- Spreads the pressure of four screws over the hub of a drone's carbon propeller.
- Datum: the hub's top face, at the rotor's axis.
- The hub is 30 mm across and 7 mm thick. It sits on the motor, which has M3 threads 5 mm deep on a 20 mm circle.
- The motor's 6 mm shaft passes through the hub and ends 2 mm above it.
- The screws are M3 cap screws with 5.5 mm heads.
- Up to 50 N of thrust lifts the hub against the part, and the motor's torque reaches 1.2 N m.
- Crews take it off on site to change propellers. It runs outdoors in spray, at up to 4,900 rpm.
- 800 a year.

Without a plate, four screw heads would press on about 60 mm2 of carbon laminate. A 28 mm disc covers about 550 mm2 and stays inside the 30 mm hub, but at 2 mm thick it doesn't press evenly all over. The force widens at about 30° from each head's edge, to a circle of 5.5 + 2 x 2 x tan 30° = 7.8 mm. Less the holes, that makes about 155 mm2 in all, 2.6 times as much as the bare heads.

I make it 2 mm thick, so the shaft ends flush with its top. An M3 x 14 screw then has 14 - 2 - 7 = 5 mm left for the motor's thread, all that there is.

The loads in flight are small: 12.5 N of thrust a screw, and 1.2 / (4 x 0.010) = 30 N from torque. The screws' own pull is far larger: tightened to 1 N m, each presses with about 1 / (0.2 x 0.003) = 1,700 N. Under a head that is 1,700 / 14.7 = 116 MPa, less than half of the 240 MPa at which 6061-T6 yields, and on the laminate 4 x 1,700 / 155 = 44 MPa. So 6061-T6 sheet is ample. The laser cuts outline and holes in one pass, which keeps the disc concentric and balanced, and anodising protects it from the spray. The centre hole is 6.3 mm, to drop easily over the shaft, and the screw holes are 3.4 mm.

CAD program (build123d, mm):

```python
"""Propeller plate."""

import math
from build123d import *

M3_CLEAR = 3.4
SHAFT_D = 6
PROP_PCD = 20
PROP_PLATE_D, PROP_PLATE_T = 28, 2
UP = (Align.CENTER, Align.CENTER, Align.MIN)
CUT = Mode.SUBTRACT


def polar(r, angle, across=0.0):
    """The point r out along a line at that angle, and so far to its left."""
    c, s = math.cos(math.radians(angle)), math.sin(math.radians(angle))
    return (r * c - across * s, r * s + across * c)


def ring_of(r, count, start=0):
    return [polar(r, start + 360 * k / count) for k in range(count)]


PROP_SCREWS = ring_of(PROP_PCD / 2, 4, 45)

with BuildPart() as washer:
    Cylinder(PROP_PLATE_D / 2, PROP_PLATE_T, align=UP)
    Cylinder(SHAFT_D / 2 + 0.15, 3 * PROP_PLATE_T, mode=CUT)
    with Locations(*PROP_SCREWS):
        Cylinder(M3_CLEAR / 2, 3 * PROP_PLATE_T, mode=CUT)

result = washer.part
```
